- Pivot for a cabinet door that opens 110° and lifts off upward. Each door has three, at 725 mm pitch, and each product has four doors: 1,200 a year.
- Datum: the top of a fixed aluminium arm, 45 mm high, with an upright bore of 6 mm. The pivot must never turn or work loose in it.
- The door's steel lug is 14 mm square and 20 high, with a 6.3 mm bore. Its underside runs 2 mm above the datum.
- The heaviest door weighs about 30 kg, with its centre 400 mm from the hinge line.
- One person hangs the door, and has to find all three lugs at once.
- Indoors, without regular greasing.

The door's pull is small: 294 N x 400 / 1,450 mm between the outer hinges gives 81 N. Even if a lug bears only at the journal's tip, 16 mm above the collar, a 6 mm pin sees 61 MPa. Wear matters more, so I use 420 stainless, hardened to 48 HRC, which also needs no plating.

The pin is turned from 10 mm bar, so the bar's own size makes the collar. The collar is 2 mm thick and carries the lug clear of the arm. If one pin took the whole door, its face would see 6 MPa.

Below the collar, a shank of 6.03 mm is pressed 15 mm into the arm, and a 1 mm taper starts it straight. Above, the journal is ground to 6 mm and leaves 0.3 mm of play in the lug. Its last 2 mm taper to 4 mm, which helps to find the bores.

The part in build123d (millimetres):

```python
"""Hinge pin. Pressed into the arm up to the collar that carries the door."""

from build123d import *

PIN_D = 6
LUG_H = 20
THRUST_T = 2
PIN_FIT = PIN_D + 0.03
PIN_DEEP = 15
COLLAR_D = 10


def turned(points, mode=Mode.ADD):
    with BuildSketch(Plane.XZ) as section:
        Polygon(*points, align=None)
    revolve(section.sketch, Axis.Z, mode=mode)


PIN_SHANK = [(PIN_D - 1, -PIN_DEEP), (PIN_FIT, 1 - PIN_DEEP), (PIN_FIT, 0), (COLLAR_D, 0)]  # diameters and heights
PIN_JOURNAL = [(PIN_D - 2, LUG_H), (PIN_D, LUG_H - 2), (PIN_D, THRUST_T), (COLLAR_D, THRUST_T)]

with BuildPart() as pin:
    turned([(0, -PIN_DEEP), *[(d / 2, z) for d, z in PIN_SHANK + PIN_JOURNAL[::-1]], (0, LUG_H)])

result = pin.part
```
